This housing carries one wheel shaft of a tracked robot outside its sealed hull. Four per robot, 600 a year.

Distances are from the hull's centre plane. The side plate's outer face is at 133 mm. It is 9.5 mm thick, with a 66 mm bore and four M6 threads on a 79 mm circle, tapped right through.

The steel shaft has 45 mm journals for 45 x 58 x 7 mm ball bearings at 124 to 131 and 185 to 192 mm. Beyond them a 50 mm collar takes a 50 x 62 x 7 mm lip seal. Everything inside the plate must stay dry to IP67.

The wheel is hollow toward the hull: 144 mm wide at its mouth at 163 mm, 88 mm wide at 203 mm, with its hub starting at 215 mm.

A hard landing on a level flipper puts 1.2 kN on the shaft at 285 mm.

The load hangs 96.5 mm beyond the outer bearing, and the bearings are 61 mm apart. So 1.2 kN becomes 1.9 kN on the inner bearing and 3.1 kN on the outer. That calls for a stiff tube between them: a 68 mm nose on a 55 mm bore, reaching to 203 mm inside the wheel.

All but its four screw holes is turned from 6061 bar in two chuckings, one from each end. The 1.5 mm shoulders left by the 55 mm bore locate both bearings.

A 65.92 mm spigot centres the housing in the plate. An O-ring of 2 mm section in the spigot's groove is squeezed to 1.5 mm and seals the bore. The lip seal sits in the nose's 62 mm mouth. The four M6 threads lie outside the O-ring and open into the hull, so their screws go in with thread lock all round, which seals them too.

The flange is 90 mm across and 20 mm thick. Tilting by 1.2 kN at 152 mm from the plate loads the far screws with about 1.2 kN each, which M6 carries easily.

CAD program (build123d, mm):

```python
"""Corner housing."""

import math
from collections import namedtuple
from build123d import *

HULL_HALF = 133
BEARINGS = {"6001": (12, 28, 8), "6002": (15, 32, 9), "6005": (25, 47, 12), "6805": (25, 37, 7), "61809": (45, 58, 7),
            "61908": (40, 62, 12), "3004": (20, 42, 16), "NJ203": (17, 40, 12), "HK2012": (20, 26, 12)}
SPIGOT_D, CORNER_FLANGE_D, NOSE_D = 66, 90, 68
CORNER_FLANGE_Y, NOSE_Y, CORNER_SCREW_CIRCLE = 153, 203, 79
INNER_BEARING_Y, OUTER_BEARING_Y, CORNER_SEAL_Y = 124, 185, 195.5
O_RING_Y, O_RING_GROOVE, SPIGOT_PLAY = 127, (63, 2.65), 0.08
COLLAR_D = 50
PRESS = 0.012  # interference of a bearing's rings (k5, N7); those that are tight at both rings have clearance C3
EDGE = 0.5  # lead-in chamfers
REAM = 0.2  # a reamed hole is drilled this much smaller
COARSE = {3: 0.5, 4: 0.7, 5: 0.8, 6: 1, 8: 1.25, 10: 1.5}  # ISO 261 pitches
CLEARANCE = {3: 3.4, 4: 4.5, 5: 5.5, 6: 6.6, 8: 9}  # ISO 273, medium
DOWN = (Align.CENTER, Align.CENTER, Align.MAX)
BOTTOM = (0, 0, -1)


def polar(radius, angle, centre=(0, 0)):
    return (centre[0] + radius * math.cos(math.radians(angle)), centre[1] + radius * math.sin(math.radians(angle)))


def bolt_circle(d, count, first=0, centre=(0, 0)):
    return [polar(d / 2, first + 360 / count * i, centre) for i in range(count)]


def level(points, z):
    return [(x, y, z) for x, y in points]


def facing(point, out):
    return Location(Plane(point, z_dir=out))


def steps(start, *lands, bore=False, edge=EDGE):
    """A turned wall as (radius, z) points, from lands (diameter, up to z); its outer corners are chamfered."""
    out = -1 if bore else 1
    points = []
    for i, (d, end) in enumerate(lands):
        r = d / 2
        for z, inward, other in ((start, 1, lands[i - 1] if i else None), (end, -1, lands[i + 1] if i + 1 < len(lands) else None)):
            c = edge if other is None else min(edge, out * (r - other[0] / 2) / 2)
            points += [(r - out * c, z), (r, z + inward * c)][::inward] if c > 0.05 else [(r, z)]
        start = end
    return points


def section(outside, bore=None):
    """The half section between an outside wall and a bore."""
    bore = bore or [(0, outside[0][1]), (0, outside[-1][1])]
    with BuildSketch(Plane.XZ) as half:
        Polygon(*outside, *reversed(bore), align=None)
    return half.sketch


def groove(floor_d, z, width):
    """The half section of a groove in an outside wall."""
    return section([(2 * floor_d, z), (2 * floor_d, z + width)], [(floor_d / 2, z), (floor_d / 2, z + width)])


Holes = namedtuple("Holes", "points out d depth kind blind sink seat pitch", defaults=("drilled", False, 0, None, 0))


def cut_holes(*patterns):
    for holes in patterns:
        with Locations(*[facing(point, holes.out) for point in holes.points]):
            Cylinder(holes.d / 2, holes.depth, align=DOWN, mode=Mode.SUBTRACT)
            if holes.kind == "tapped" and holes.blind:
                pitch = holes.pitch or COARSE[holes.d]
                Cylinder((holes.d - pitch) / 2, holes.depth + 2 * pitch, align=DOWN, mode=Mode.SUBTRACT)
            if holes.kind == "reamed" and holes.blind:
                Cylinder((holes.d - REAM) / 2, holes.depth + 0.6, align=DOWN, mode=Mode.SUBTRACT)
            if holes.sink:
                Cone(holes.d / 2, holes.sink / 2, (holes.sink - holes.d) / 2, align=DOWN, mode=Mode.SUBTRACT)
            if holes.seat:
                Cylinder(holes.seat[0] / 2, holes.seat[1], align=DOWN, mode=Mode.SUBTRACT)


def clearance(points, out, size, depth, **more):
    return Holes(points, out, CLEARANCE[size], depth, **more)


def corner_screws(x=0):
    return bolt_circle(CORNER_SCREW_CIRCLE, 4, 45, (x, 0))


CORNER_BEARING = BEARINGS["61809"]
CORNER_SEAL = (COLLAR_D, 62, 7)
CORNER_OUTSIDE = steps(INNER_BEARING_Y, (SPIGOT_D - SPIGOT_PLAY, HULL_HALF), (CORNER_FLANGE_D, CORNER_FLANGE_Y), (NOSE_D, NOSE_Y))
CORNER_BORE = steps(INNER_BEARING_Y, (CORNER_BEARING[1] - PRESS, INNER_BEARING_Y + CORNER_BEARING[2]), (CORNER_BEARING[1] - 3, OUTER_BEARING_Y),
                    (CORNER_BEARING[1] - PRESS, CORNER_SEAL_Y), (CORNER_SEAL[1], NOSE_Y), bore=True)
CORNER_GROOVE = (O_RING_GROOVE[0], O_RING_Y, O_RING_GROOVE[1])
CORNER_HOLES = [clearance(level(corner_screws(), HULL_HALF), BOTTOM, 6, CORNER_FLANGE_Y - HULL_HALF)]

with BuildPart() as housing:
    revolve(section(CORNER_OUTSIDE, CORNER_BORE), Axis.Z)
    revolve(groove(*CORNER_GROOVE), Axis.Z, mode=Mode.SUBTRACT)
    cut_holes(*CORNER_HOLES)

result = housing.part
```
